Closes the outer end of a crawler's drive drum, keeps the motor dry, and passes the motor's torque to the drum. Depths run inward from the drum's outer face.

- Drum mouth: 70 mm bore to 9 mm depth, then 66 mm to 17. Four M3 countersunk screws enter radially at 5.5 mm.
- Seal: one O-ring, 63 x 2 mm, in the 66 mm bore.
- Fixed spindle inside: 50 mm across, ending at 12 mm, with a snap ring 53.6 mm across near 16 mm. Screw heads on its end reach to 8 mm, within a 42 mm circle.
- The motor's driver: a block 34 x 20 mm with 5 mm corner radii, from 6 mm deep to 2 mm proud of the drum.
- Torque 8 N m at peak. Water at 30 m, 0.3 MPa, pushes inward.
- Stay within 27 mm of the drum's face.
- Knocks, silt, salt. 120 a year.

Water pushes with 0.3 MPa on a 66 mm circle, about 1,030 N. Screws should not carry that, so the cap has two steps, 65.85 and 69.85 mm, and rests on the drum's shoulder at some 5 MPa. The four screws carry only torque: 8 N m at 35 mm radius is 57 N each.

It is turned from 6061-T6 and anodised. The O-ring's groove, 63 mm across, lies in the smaller step; the 1.5 mm gap squeezes the 2 mm cord by a quarter. The M3 threads lie on the wet side of it, so they are blind.

Inside, a 57 mm bore clears the snap ring and the spindle, and a 45 mm bore clears the screw heads. A milled pocket, 34.4 x 20.4 mm, takes the driver with 0.2 mm of play all round, so small errors of alignment do not jam it. They can still load the motor's shaft: where the driver bears at one end only, 8 N m at 12 mm from the axis pushes the shaft sideways with some 670 N. So the offset between pocket and shaft must stay within the play of the shaft's own bearings, which lets both ends bear; the cap's 0.15 mm of play in the drum alone can make 0.075 mm of it.

The driver stands proud of the drum, so the cap rises 13 mm as a cone, with 10 mm of metal over the pocket.

CAD program (FreeCAD, mm):

```python
"""Sprocket cap. z runs outward along the drum's axis, and the drum's outer face lies at z = 238."""

from math import cos, radians, sin

import FreeCAD as App
import Part
from FreeCAD import Vector

PITCH = {2.5: 0.45, 3: 0.5, 4: 0.7, 5: 0.8, 6: 1, 8: 1.25}
EDGE = 0.5  # lead-in on shafts and bores


def polar(radius, angle, about=(0, 0)):
    return about[0] + radius * cos(radians(angle)), about[1] + radius * sin(radians(angle))


def tapped(m, at, along, depth):
    """A blind thread is drilled three pitches deeper than it is tapped."""
    pitch = PITCH[m]
    thread = Part.makeCylinder(m / 2, depth, at, along)
    tip = Part.makeCylinder((m - pitch) / 2, 3 * pitch, at + along * depth, along)
    return thread.fuse(tip)


WHEEL_OUT = 238
DRUM_BEARING = (50, 65, 7)
SPINDLE_END = 226
DRUM_BEARINGS = [180, 214]
CAP_BORE, CAP_BORE_X = 66, DRUM_BEARINGS[1] + DRUM_BEARING[2]  # wider than the bearing, which passes without scoring it
MOUTH, MOUTH_X = 70, 229  # wider where the screw holes break in, so that they do not cut the O-ring; the cap sits on its floor, which takes the water's thrust
CAP_SCREW_X = 232.5
CAP_SCREWS = (45, 135, 225, 315)
CONE_ROOT, CONE_FACE, CONE_END = 58, 51, 251
CAP_START, DOG_X = CAP_BORE_X + 0.3, 231.5
CAP_SEAL, CAP_PLAY = (63, 2), 0.15
CAP_OUTSIDE = [
    (CAP_BORE - CAP_PLAY - 2 * EDGE, CAP_START),
    (CAP_BORE - CAP_PLAY, CAP_START + EDGE),
    (CAP_BORE - CAP_PLAY, MOUTH_X),
    (MOUTH - CAP_PLAY - 2 * EDGE, MOUTH_X),
    (MOUTH - CAP_PLAY, MOUTH_X + EDGE),
    (MOUTH - CAP_PLAY, WHEEL_OUT - EDGE),
    (MOUTH - CAP_PLAY - 2 * EDGE, WHEEL_OUT),
    (CONE_ROOT, WHEEL_OUT),
    (CONE_FACE, CONE_END - EDGE),
    (CONE_FACE - 2 * EDGE, CONE_END),
    (0, CONE_END),
]
CAP_INSIDE = [(58, CAP_START), (57, CAP_START + EDGE), (57, SPINDLE_END + 1), (45, SPINDLE_END + 1), (45, DOG_X), (0, DOG_X)]
CAP_GROOVE = (CAP_SEAL[0], 224, 2.8)
DOG, DOG_CORNER, DOG_PLAY = (34, 20, 8), 5, 0.2
DOG_POCKET = (DOG[0] + 2 * DOG_PLAY, DOG[1] + 2 * DOG_PLAY, DOG[2] + 1.5)


def turned(outside, inside):
    """Turned piece from the corners (diameter, z) of its half section."""
    points = [Vector(d / 2, 0, z) for d, z in outside + inside[::-1]]
    half = Part.Face(Part.makePolygon(points + points[:1]))
    return half.revolve(Vector(0, 0, 0), Vector(0, 0, 1), 360)


def groove(d, z, wide):
    return turned([(MOUTH + 10, z), (MOUTH + 10, z + wide)], [(d, z), (d, z + wide)])


def dog_pocket():
    length, width, depth = DOG_POCKET
    box = Part.makeBox(length, width, depth, Vector(-length / 2, -width / 2, DOG_X))
    upright = [e for e in box.Edges if e.BoundBox.ZLength > depth / 2]
    return box.makeFillet(DOG_CORNER - EDGE, upright)


CAP_HOLES = [tapped(3, Vector(*polar(MOUTH / 2, a), CAP_SCREW_X), Vector(*polar(-1, a), 0), 8.5) for a in CAP_SCREWS]

cap = turned(CAP_OUTSIDE, CAP_INSIDE)
cap = cap.cut(groove(*CAP_GROOVE))
cap = cap.cut(dog_pocket())
for hole in CAP_HOLES:
    cap = cap.cut(hole)

result = cap.removeSplitter()
Part.show(result)
```
